Housing for a 50 N attitude thruster on the side of a lander's tank. All sizes are from the tank's centre, along a radius that slopes 23° down and outward.

- Tank: aluminium sphere, outside radius 385 mm, 6 mm wall. The housing is fixed to it for good.
- Thruster: 1.5 kg, body 72 mm across, held by an M16 stem and nut. Its axis is square to the radius, 494 mm out, with its seat 21 mm above the radius. It fires downward.
- Two 8 mm propellant lines come up from below, between tank and thruster.
- A front plate 110 mm wide, which carries two smaller thrusters, is welded on at 545 mm. With them it weighs 0.9 kg.
- Load: 50 N of thrust, and 60 m/s² at touchdown.
- Needed: 4 a year.

The thruster hangs from a roof, and its pipes must reach it from below, so the natural shape is a channel that is open underneath. One piece of 4 mm 5052 sheet, laser-cut and folded twice, gives roof and both cheeks without a seam. The alloy bends well and welds to the tank.

The cheeks are 110 mm apart outside and 102 inside, which leaves 15 mm on each side of the thruster's body. They are 100 mm deep, and their back edges are cut to the sphere with a gap of 0.1 mm at the inner face and 0.7 mm at the outer one, as the cut is square to the sheet, so they carry the weld. The roof stops just short of the tank.

Touchdown loads it more than thrust does: 90 N from the thruster, 109 mm from the shell, and 54 N from the front plate at about 190 mm. Together that is 20 N m, which is little for two cheeks 100 mm deep. A 17.5 mm hole takes the M16 stem. The front ends are cut straight, for the plate that closes them.

CAD program (CadQuery, mm):

```python
"""Thruster pod, drawn upside down: x runs out from the tank's centre, and z runs down from the roof's upper face, which is 25 mm above the radius."""

import math
import cadquery as cq

SEAM = 0.1  # fit-up gap of the weld to the tank, at a cheek's inner face
CLEAR = {2: 2.4, 2.5: 2.9, 3: 3.4, 4: 4.5, 5: 5.5, 6: 6.6, 8: 9, 10: 11, 12: 13.5, 16: 17.5}
TANK_R = 385
POD_TOP = 25
POD_FRONT = 545
POD_W = 110
POD_H = 100
POD_T = 4
NOZZLE_OUT = 494


def touch(h):
    """The point at height h where a cheek meets the tank."""
    return math.sqrt(r**2 - (POD_TOP - h) ** 2), h


t, back = POD_T, TANK_R + 1
r = math.sqrt(TANK_R**2 - (POD_W / 2 - t) ** 2) + SEAM

# the cheeks' outline over the full width, with the folds' outside radius
pod = (
    cq.Workplane("XZ")
    .moveTo(back, 0)
    .lineTo(POD_FRONT, 0)
    .lineTo(POD_FRONT, POD_H)
    .lineTo(*touch(POD_H))
    .threePointArc(touch((POD_H + 22) / 2), touch(22))
    .lineTo(back, 16)
    .close()
    .extrude(POD_W / 2, both=True)
    .edges("|X")
    .edges("<Z")
    .fillet(2 * t)
)

# the space between the cheeks, with the folds' inside radius
inside = (
    cq.Workplane("XY", origin=(0, 0, t))
    .box(2 * POD_FRONT, POD_W - 2 * t, POD_H, centered=(False, True, False))
    .edges("|X and <Z")
    .fillet(t)
)

nozzle = cq.Workplane("XY").center(NOZZLE_OUT, 0).circle(CLEAR[16] / 2).extrude(2 * t, both=True)

result = pod.cut(inside).cut(nozzle)
```
